On a racing quadcopter each front motor can be leaned forward by hand and locked. A two-piece sleeve joins the motor's carrier to the arm; this is one half. Origin: on the tilt axis, in the sleeve's outer face; the halves meet in the plane of both axes.

- Carrier: an 11 mm trunnion enters 9.2 mm along the tilt axis, then widens to a 13 mm collar, 3 mm long. A key on the collar, 8.5 mm in radius, points to the nose and has flanks 3 mm from the axis that must land at 0 and 15° of lean.
- Arm: an oval tube, 22 x 11 mm. Its axis meets the tilt axis 10 mm inboard, turning 25° toward the tail, and the tube begins 7 mm beyond that point. A 4.5 mm hole is drilled down through both its flat walls, 6.5 mm from its end.
- Three motor leads, 1.7 mm each, pass from trunnion to tube.
- The rotor pulls with 9 N, 18 mm outboard. Rolling and thrust twist the trunnion with 0.28 N m.
- Left and right arms should share parts.
- 4,000 a year.

Gripping the trunnion is the main task. The half stops 0.2 mm short of the joint, so a pair leaves a 0.4 mm slit and the screws squeeze the trunnion, not each other. Two M2 screws stand 7.9 mm either side of the axis. At 250 N each they hold 0.2 x 500 N x 2 x 5.5 mm = 1.1 N m, four times the need.

The collar turns in a wider groove, which stops it from sliding out. A pocket beside it has its floor 3 mm from the joint, where the key lands.

A third screw runs through a 4.4 mm peg that passes the tube's wall and meets its partner inside. The peg locks the tube lengthwise and limits how far the screw can crush it.

PA6-GF30, injection moulded, gives the stiffness and the hollow elbow for the leads. Walls are about 2 mm round the tube, with raised ribs round the bend. Round the trunnion they are 4.5 mm: this part cools last, so the mould's gate belongs there, or sinks and voids will form. Turned over, the upper half of a left sleeve is the lower half of a right one, so one mould serves both sides.

The part in build123d (millimetres):

```python
"""Front sleeve A."""

import math
from functools import cache
from build123d import *

ROTOR_X = ROTOR_Y = 99
WALL = 2
DRAFT = 3  # on faces where the mould shuts
CORE_DRAFT = 1.5
M2_CLEAR = 2.4
M2_POCKET = 4.2
TUBE_W = 22
TUBE_H = 11
FRONT = dict(y=-ROTOR_Y, knee=10, heading=155, tip=7, pin=13.5, mouth=20, socket=35, bolt=44, root=57, leg=270, lane=5.2)
REAR = dict(y=ROTOR_Y, knee=24, heading=259, tip=1.5, pin=8, mouth=14, socket=73, bolt=86.5, root=96.5, leg=349, lane=-5.6)
ARMS = {"front": FRONT, "rear": REAR}
PEG_D, PEG_GAP = 4.4, 0.1  # the sleeves' pegs meet inside the tube once it is squeezed by the gap
LEAD_IN = 0.3  # chamfer on the peg
SOCKET_H = TUBE_H / 2 + WALL
SLEEVE_WAIST = 9.6  # half width where the sleeve runs into its barrel
SLIT = 0.4  # between the halves, so that the screws clamp
BARREL_R, BARREL_L, BARREL_CONE = 10, 12, 7
RIB_H, RIB_W, RIB_OFFSETS = 1.1, 1.6, (2.8, 7)
CLAMP_X, CLAMP_Y, CLAMP_BOSS = -4.5, 7.9, 7  # screws beside the trunnion
CLAMP_SEAT, PIN_SEAT = 4.5, 7.5  # where heads and nuts bear, beside the trunnion and over the tube
TRUNNION_D = 11
TRUNNION_L = 9.2
COLLAR_D, COLLAR_L = 13, 3
KEY_R, KEY_STOP = 8.5, 3  # stop key on the collar, and the depth of its pocket in each half


def tan(degrees):
    return math.tan(math.radians(degrees))


def polar(length, degrees):
    return Vector(length, 0, 0).rotate(Axis.Z, degrees)


def drafted(outline, z0, z1, taper=DRAFT, radius=0):
    """A prism that narrows from its outline at z0 to z1."""
    with BuildPart() as prism:
        with BuildSketch(Plane.XY.offset(z0)) as plan:
            Polygon(*outline, align=None)
            if radius:
                fillet(plan.vertices(), radius)
        face = plan.sketch.face()
        rising = face if face.normal_at().Z * (z1 - z0) > 0 else -face
        add(Solid.extrude_taper(rising, (0, 0, z1 - z0), taper))
    return prism.part


def cone(at, d, z0, z1, taper=CORE_DRAFT):
    """A boss or core pin of diameter d at z0 that narrows toward z1."""
    return Solid.make_cone(d / 2, d / 2 - abs(z1 - z0) * tan(taper), abs(z1 - z0), Plane((*at, z0), z_dir=(0, 0, z1 - z0)))


def peg(at, d, z0, z1, taper=CORE_DRAFT, lead_in=LEAD_IN):
    """A boss with a chamfer on its free end, at z1."""
    with BuildPart() as boss:
        add(cone(at, d, z0, z1, taper))
        chamfer(boss.edges().filter_by(GeomType.CIRCLE).sort_by_distance((*at, z1))[0], lead_in)
    return boss.part


def hexagon(at, flats, turn=0):
    return [tuple(Vector(*at) + polar(flats / math.sqrt(3), turn + 60 * k))[:2] for k in range(6)]


def elbow_plan(arm, half, waist, end):
    """A band along the sleeve: half wide along the tube up to station end, waist wide along the barrel."""
    knee, along, across = Vector(-arm["knee"], 0), polar(1, arm["heading"]), polar(1, arm["heading"] + 90)
    corners = [knee + across * s * half + along * ((-s * waist - across.Y * s * half) / along.Y) for s in (1, -1)]
    ends = [knee + along * end + across * s * half for s in (1, -1)]
    outer = 0 if along.Y > 0 else 1
    with BuildSketch() as plan:
        Polygon((15, waist), corners[1], ends[1], ends[0], corners[0], (15, -waist), align=None)
        fillet(plan.vertices().sort_by_distance(corners[outer])[0], waist + 2)
        fillet(plan.vertices().sort_by_distance(corners[1 - outer])[0], 1.5)
    return plan.sketch


def elbow(arm, half, waist, height, edge):
    """The band as a slab with rounded shoulders, running past both ends of the sleeve."""
    end = arm["mouth"] + 5
    with BuildPart() as slab:
        extrude(elbow_plan(arm, half, waist, end), height, dir=(0, 0, 1))
        top = slab.edges().group_by(Axis.Z)[-1]
        cuts = [top.sort_by_distance(p)[0] for p in ((15, 0, height), Vector(-arm["knee"], 0, height) + polar(end, arm["heading"]))]
        fillet([e for e in top if e not in cuts], edge)
    return slab.part


def tube_plane(arm, station):
    """Across the tube, in the sleeve's coordinates, facing the root."""
    return Plane(Vector(-arm["knee"], 0) + polar(station, arm["heading"]), x_dir=polar(1, arm["heading"] + 90), z_dir=polar(1, arm["heading"]))


def barrel(radius):
    with BuildPart() as drum:
        with BuildSketch():
            Polygon((1, 0), (-BARREL_L - BARREL_CONE, 0), (-BARREL_L - BARREL_CONE, radius - 3.5), (-BARREL_L, radius), (1, radius), align=None)
        revolve(axis=Axis.X, revolution_arc=180)
    return drum.part


def sleeve_screws(arm):
    """Place and seat height of the two screws that clamp the trunnion, and of the one through the tube."""
    return [((CLAMP_X, CLAMP_Y), CLAMP_SEAT), ((CLAMP_X, -CLAMP_Y), CLAMP_SEAT), (tuple(tube_plane(arm, arm["pin"]).origin)[:2], PIN_SEAT)]


@cache
def sleeve_skin(end):
    """The outside of a sleeve's half: elbow, barrel, ribs and screw bosses. The rear elbows are smooth."""
    arm, half = ARMS[end], TUBE_W / 2 + WALL
    with BuildPart() as ribs:
        for place in RIB_OFFSETS:
            outer, inner = (elbow_plan(arm, w, w, arm["mouth"] + past) for w, past in ((place + RIB_W / 2, 3), (place - RIB_W / 2, 4)))
            extrude(outer - inner, 2 * BARREL_R, dir=(0, 0, 1))
        over_elbow = [elbow(arm, half + RIB_H, SLEEVE_WAIST + RIB_H, SOCKET_H + RIB_H, SOCKET_H + RIB_H - 0.5)] if arm is FRONT else []
        add(barrel(BARREL_R + 0.9) + over_elbow, mode=Mode.INTERSECT)
    with BuildPart() as skin:
        add(elbow(arm, half, SLEEVE_WAIST, SOCKET_H, SOCKET_H - 0.5))
        add(barrel(BARREL_R))
        add(ribs.part)
        add([cone(at, CLAMP_BOSS, 0, seat + 1.7) for at, seat in sleeve_screws(arm)])
        add([drafted(hexagon(at, M2_POCKET + 0.2), seat + 6, seat, 1) for at, seat in sleeve_screws(arm)], mode=Mode.SUBTRACT)
        split(bisect_by=Plane.XY.offset(SLIT / 2))
        split(bisect_by=Plane((0, 0, 0), z_dir=(-1, 0, -tan(DRAFT))))
        split(bisect_by=Plane(tube_plane(arm, arm["mouth"]).origin, z_dir=-polar(1, arm["heading"]) - Vector(0, 0, tan(DRAFT))))
    return skin.part


@cache
def sleeve(end):
    """The upper half of a left sleeve; turned over, it is the lower half of a right one."""
    arm = ARMS[end]
    groove, behind = -TRUNNION_L + 0.2, -TRUNNION_L - COLLAR_L - 0.4
    with BuildPart() as passage:
        add(elbow(arm, TUBE_W / 2 - 0.7, SLEEVE_WAIST - WALL, SOCKET_H - WALL - 0.3, 4.9))
        split(bisect_by=Plane((behind + 0.3, 0, 0), z_dir=(-1, 0, -tan(CORE_DRAFT))))
    with BuildPart() as half:
        add(sleeve_skin(end))
        with BuildSketch(tube_plane(arm, arm["tip"] - 1)):
            SlotOverall(TUBE_W, TUBE_H)
        seat = extrude(amount=arm["mouth"], mode=Mode.PRIVATE)
        add(seat.split(Plane(tube_plane(arm, arm["tip"] - 0.4).origin, z_dir=polar(1, arm["heading"]) - Vector(0, 0, tan(DRAFT)))), mode=Mode.SUBTRACT)
        add(passage.part, mode=Mode.SUBTRACT)
        with BuildSketch():  # seat of the trunnion and room for its collar
            bore, collar = TRUNNION_D / 2 + 0.02, COLLAR_D / 2 + 0.3
            Polygon((1, 0), (-BARREL_L - 5, 0), (-BARREL_L - 5, 3.5), (behind, collar), (groove, collar), (groove, bore), (1, bore), align=None)
        revolve(axis=Axis.X, mode=Mode.SUBTRACT)
        with BuildSketch(Plane.YZ.offset(groove)):  # the key stops on this pocket's floor
            Circle(KEY_R + 0.25)
            Rectangle(2 * KEY_R, 2 * KEY_STOP, align=(Align.MAX, Align.CENTER), mode=Mode.INTERSECT)
        extrude(amount=behind - groove, mode=Mode.SUBTRACT)
        add(peg(sleeve_screws(arm)[-1][0], PEG_D, TUBE_H / 2 + 0.2, PEG_GAP / 2, 0.6))
        add([cone(at, M2_CLEAR + 0.1, -0.1, seat + 1, 0.6) for at, seat in sleeve_screws(arm)], mode=Mode.SUBTRACT)
    return half.part


result = sleeve('front')
```
